Two of these join a push handle's tube to the end wall of a heavy tool trolley. Datum: the centre of the slot in the wall, on the inner face of its backing plate; x outward, z up.

- Wall and backing are 2.3 mm thick together. The slot is 38 mm wide and 13 mm high.
- Inside, the arm lies in a channel 49 mm wide and is held by M6 screws at z −14 and −42.
- The tube is 22.2 mm in diameter, with its axis at x 73, z 22, and is welded to the arm.
- The finished handle must go in from outside, after painting.
- A person leaning near one end of the tube loads one arm with up to 350 N, up or down, at the tube.
- Knocks, oil, gloves.
- 8,000 arms a year.

Since the handle goes in from outside, the arm is a hook: a leg that tilts in through the slot and hangs down inside, and a 65 mm arm that rises at 15° to the tube. The slot's edges and two screws then hold it.

It is 36 mm wide, 1 mm clear at each side of the slot, in 4.76 mm S355. The weakest section is at the upper screw hole, where 29.4 mm of width is left. There 350 N × 75 mm gives 26.3 N·m on 111 mm³, or 236 MPa, against a yield of 355 MPa.

The knee has an inside radius of 9 mm, nearly two thicknesses, so that this steel bends without cracking. The upper hole lies close to the bend and would be drawn out of shape, so both 6.6 mm holes are drilled in a jig after bending. The blank comes from a plain blanking die. The arm is tumbled, welded to the tube and powder coated.

CAD program (CadQuery, mm):

```python
"""Handle arm."""

import math

import cadquery as cq

FLAT = 4.76
M6_HOLE = 6.6
ARM_W, ARM_L, ARM_LEG, ARM_RISE = 36, 65, 54, 15
ARM_R = 9  # inside radius of the knee, which lies in the slot
SCREW_DROPS = (14, 42)

rise = math.radians(ARM_RISE)
tip = (ARM_L * math.cos(rise), ARM_L * math.sin(rise))
knee = (-FLAT, FLAT * (1 - math.sin(rise)) / math.cos(rise))  # outside corner of the bend

# the leg lies behind the wall, in the channel
arm = (
    cq.Workplane("XZ")
    .polyline([
        (0, -ARM_LEG),
        (0, 0),
        tip,
        (tip[0] - FLAT * math.sin(rise), tip[1] + FLAT * math.cos(rise)),
        knee,
        (-FLAT, -ARM_LEG),
    ])
    .close()
    .extrude(ARM_W / 2, both=True)
)
arm = arm.edges(cq.selectors.NearestToPointSelector((0, 0, 0))).fillet(ARM_R)
arm = arm.edges(cq.selectors.NearestToPointSelector((knee[0], 0, knee[1]))).fillet(ARM_R + FLAT)

# The edges that run through the thickness of a heavy stamping.
arm = arm.faces("<Z or >X").edges("not |Y").fillet(2.5)

result = (
    arm.copyWorkplane(cq.Workplane("YZ"))
    .pushPoints([(0, -drop) for drop in SCREW_DROPS])
    .hole(M6_HOLE)
)
```
